A flask tray, 480 mm wide and 4.76 mm thick, is pulled out of an incubator and carried by a handle at its front. Loaded it weighs 12 kg, and somebody may well take the whole weight on the handle's middle with one gloved hand.

Flasks stand as close as 16 mm to the tray's front edge, and threaded holes for their clamps fill the width to 214 mm either side of the middle, so the handle has to live in the strip that is left. The tray's underside slides on a flat table and nothing may stick out there. The handle is wiped with 70% ethanol and lives in warm, damp air. We build 600 trays a year, one handle each.

A bow across the full width keeps clear of the clamp holes and gives room for either hand. I bend it from 10 mm round stainless 304 bar and polish it, so it wipes clean and stays smooth under gloves.

The legs are 464 mm apart, outside the hole pattern and inside the tray's edges. The bar's 10 mm fits the 16 mm strip. Its centre line is 44 mm above the tray, which leaves 39 mm under the bar for gloved fingers. The corners are bent to 16 mm on the centre line.

With all 120 N at the middle, treated as a bar on two supports, the stress is 120 × 464 / 4 / 98 = 142 MPa. That is under the roughly 200 MPa at which 304 yields.

Each leg's end has an M4 thread 13 mm deep. Countersunk screws come up through the tray, so its underside stays flat.

The part in OpenSCAD (millimetres):

```openscad
// Tray handle.

$fn = 96;

THREAD_D = 4;
CORE_HOLE = 3.3;
TAPS = 13;  // depth of blind threads
HANDLE_D = 10;
HANDLE_SPAN = 464;
HANDLE_H = 44;
HANDLE_R = 16;
eps = 0.01;

left = -HANDLE_SPAN / 2;
right = HANDLE_SPAN / 2;

// A blind thread under the origin, with its deeper core hole.
module tapped(d) {
    core = CORE_HOLE / 2;
    end = -TAPS - d / 2;
    rotate_extrude()
        polygon([
            [0, end - 0.6 * core],
            [0.01, end - 0.6 * core],
            [core, end],
            [core, -TAPS],
            [d / 2, -TAPS],
            [d / 2, eps],
            [0, eps]
        ]);
}

// The right leg with its bend.
module leg() {
    translate([right, 0, 0])
        cylinder(d = HANDLE_D, h = HANDLE_H - HANDLE_R + eps);
    translate([right - HANDLE_R, 0, HANDLE_H - HANDLE_R])
        rotate([90, 0, 0])
            rotate_extrude(angle = 90)
                translate([HANDLE_R, 0])
                    circle(d = HANDLE_D);
}

module handle() {
    difference() {
        union() {
            leg();
            mirror([1, 0, 0]) leg();
            translate([0, 0, HANDLE_H])
                rotate([0, 90, 0])
                    cylinder(d = HANDLE_D, h = HANDLE_SPAN - 2 * HANDLE_R + 2 * eps, center = true);
        }
        for (x = [left, right])
            translate([x, 0, 0])
                rotate([180, 0, 0])
                    tapped(THREAD_D);
    }
}

handle();
```
